The last joint of a robot's arm has a reducer that stands out of the wrist housing. A fixed collar has to cover it and its screws.

- Datum: the housing's face, z = 0, 112 mm across. Eight M3 threads on a 100 mm circle, the first at 22.5 degrees.
- The reducer is 90 mm across up to z = 21. Its M3 screw heads, on an 84 mm circle, reach z = 24.
- Its output, 70 mm across, turns and ends at z = 33.5.
- A tool flange, 80 mm across, turns with it; its back is at z = 31.5.
- Gaps to turning parts: 0.5 mm or more, too small for a screw or a chip of any size to enter.
- Knocks from parts and fixtures; oily dust.
- 600 a year.

Everything it covers is round, so the collar is turned, from 6061-T6 tube to save boring. The screw holes are drilled on a mill, and the outside is painted.

Its bore of 90 mm centres it on the reducer and runs up to z = 25, 1 mm over the screw heads. There a lip closes in to 71 mm, 0.5 mm from the turning output. The top ends at z = 30.5, 1 mm under the tool flange. Dirt has to pass both narrow gaps, though neither is a seal.

Outside, a foot 106 mm across and 15 mm high takes the eight screws and the knocks. Above it the neck is 94 mm across: the M3 heads, 5.5 mm wide on their 100 mm circle, just clear it by 0.25 mm. The neck's wall is 2 mm. It tapers to 88 mm at the top.

CAD program (build123d, mm):

```python
"""Wrist collar."""

import math
from dataclasses import dataclass
from build123d import *

LEAD_IN = 0.5
PITCH = {3: 0.5, 4: 0.7, 5: 0.8, 6: 1, 8: 1.25, 10: 1.5, 16: 2}
CLEAR = {3: 3.4, 4: 4.5, 5: 5.5, 6: 6.6, 16: 18}


@dataclass(frozen=True)
class Actuator:
    """z = 0 is the face that the frame's flange sits on, the output looks along +z, and the leads leave toward +x."""
    d: float  # reducer and flange
    ring_pcd: float
    ring_h: float
    screw: int
    out_d: float  # circular spline
    out_pcd: float
    length: float  # of the reducer
    flex_d: float
    wave_h: float
    flange: float
    frame_d: float
    shaft: float
    bore: float
    bearing: int
    bearing_d: float
    stator_d: float
    gap_d: float
    stator_l: float
    brake_l: float
    watts: int
    brake_nm: float
    lead_d: float  # the motor's three-core lead
    grams: tuple  # reducer, stator, magnets, brake

    top = property(lambda a: a.flange + a.length)  # the output face
    wave_z = property(lambda a: a.top - 1.5 - a.wave_h)
    hub_z = property(lambda a: a.wave_z - WAVE_WEB - 1)
    seat_z = property(lambda a: a.hub_z - 2 * BEARING_W - SEAL_W)
    rotor_z = property(lambda a: -a.stator_l - 1)
    frame_z = property(lambda a: a.rotor_z - 9)
    brake_z = property(lambda a: a.rotor_z - 1 - a.brake_l)
    cap_z = property(lambda a: a.brake_z - CAP_L)
    cap_pcd = property(lambda a: (a.frame_d + a.stator_d) / 2)
    wave_pcd = property(lambda a: a.shaft + 7)
    magnet_d = property(lambda a: a.gap_d - 6)
    tube_d = property(lambda a: a.bore - 1)
    lead_r = property(lambda a: a.stator_d / 2 - 5)
    board_in = property(lambda a: a.shaft / 2 + 3.5)
    board_out = property(lambda a: min(a.stator_d / 2 - 1, a.board_in + 20))
    board_pcd = property(lambda a: 2 * a.board_out - 9.5)
    disc_d = property(lambda a: a.shaft + 20)
    earth_x = property(lambda a: math.sqrt(a.cap_pcd ** 2 / 4 - EARTH_SCREW_Y ** 2))
    hub_end = property(lambda a: a.brake_z - DISC_Z - DISC_T - HUB_L)
    key_z = property(lambda a: a.rotor_z - 7 + KEY_L / 2)


SIZES = {20: Actuator(90, 84, 16, 3, 70, 62, 28.5, 50, 7.5, 5, 78, 25, 20, 6805, 37, 66, 44, 16, 14, 200, 0.8, 3.5, (810, 190, 35, 260)),
         25: Actuator(110, 102, 20, 4, 85, 77, 34, 62, 8.5, 6, 94, 30, 25, 6806, 42, 82, 54, 19, 15, 400, 1.6, 4, (1310, 360, 55, 420)),
         32: Actuator(142, 132, 25, 5, 110, 100, 42, 81, 11, 7, 122, 40, 33, 6808, 52, 110, 72, 24, 17, 700, 3.2, 4.5, (2940, 830, 95, 850)),
         40: Actuator(170, 158, 28, 6, 135, 122, 49, 100, 13, 8, 146, 50, 43, 6810, 65, 134, 88, 30, 20, 800, 5, 4.5, (5100, 1540, 150, 1500))}
BEARING_W = 7
SEAL_W = 4
WAVE_WEB = 4
CAP_L = 15
KEY_L = 18
DISC_Z = 6
DISC_T = 1
HUB_L = 5
EARTH_SCREW_Y = 15
COLLAR_D, COLLAR_STEP, COLLAR_NECK, COLLAR_L, COLLAR_PCD = 106, 15, 94, 30.5, 100
COLLAR_ANGLES = [22.5 + a for a in range(0, 360, 45)]


def chamfered(points):
    """A closed outline of (radius, height) points; a third number chamfers that corner."""
    out = []
    for before, (r, z, *cut), after in zip(points[-1:] + points, points, points[1:] + points[:1]):
        for other in (before, after) if cut else ():
            t = cut[0] / math.hypot(other[0] - r, other[1] - z)
            out.append((r + (other[0] - r) * t, z + (other[1] - z) * t))
        out += [] if cut else [(r, z)]
    return out


def spun(points, at=Plane.XY):
    """The solid of revolution about a plane's normal through (radius, height) points."""
    with BuildPart() as solid:
        with BuildSketch(Plane.XZ):
            with BuildLine():
                Polyline(chamfered(points), close=True)
            make_face()
        revolve(axis=Axis.Z)
    return solid.part.moved(at.location)


def polar(pcd, angles):
    return [(pcd / 2 * math.cos(math.radians(a)), pcd / 2 * math.sin(math.radians(a))) for a in angles]


def flipped(at, z=0):
    """The plane at that height, looking the other way."""
    return Plane(at.offset(z).origin, at.x_dir, -at.z_dir)


@dataclass(frozen=True)
class Holes:
    """Equal holes that start on a plane and run against its normal. thread: the tapped depth; sink: diameter and depth of a counterbore."""
    name: str
    at: Plane
    points: list
    d: float
    depth: float
    thread: float = 0
    sink: tuple = ()
    reamed: bool = False

    drill = property(lambda h: round((h.d - PITCH[h.d]) * 10 + 0.01) / 10 if h.thread else h.d)

    def places(self, lift=0):
        return [self.at.location * Pos(x, y, lift) for x, y in self.points]


def drill(*patterns):
    """Cuts holes in the part that is being built."""
    for holes in patterns:
        steps = [holes.sink] * bool(holes.sink) + [(holes.d, holes.thread)] * (0 < holes.thread < holes.depth) + [(holes.d if holes.thread == holes.depth else holes.drill, holes.depth)]
        outline, last = [(0, 0.5)], 0.5
        for d, depth in steps:
            outline += [(d / 2, last), (d / 2, last := -depth)]
        with Locations(*holes.places()):
            add(spun(outline + [(0, last)]), mode=Mode.SUBTRACT)


def turned(outline, *patterns):
    with BuildPart() as part:
        add(spun(outline))
        drill(*patterns)
    return part.part


def collar_outline():
    a = SIZES[20]
    lip = a.flange + a.ring_h + 5
    return [(a.d / 2, 0, LEAD_IN), (COLLAR_D / 2, 0, LEAD_IN), (COLLAR_D / 2, COLLAR_STEP, 0.3), (COLLAR_NECK / 2, COLLAR_STEP), (COLLAR_NECK / 2, lip), (COLLAR_NECK / 2 - 3, COLLAR_L), (a.out_d / 2 + 0.5, COLLAR_L, 0.3), (a.out_d / 2 + 0.5, lip - 1), (a.d / 2, lip - 1)]


def collar_holes():
    return [Holes("COLLAR SCREWS", flipped(Plane.XY), polar(COLLAR_PCD, COLLAR_ANGLES), CLEAR[3], COLLAR_STEP + 0.5)]


result = turned(collar_outline(), *collar_holes())
```
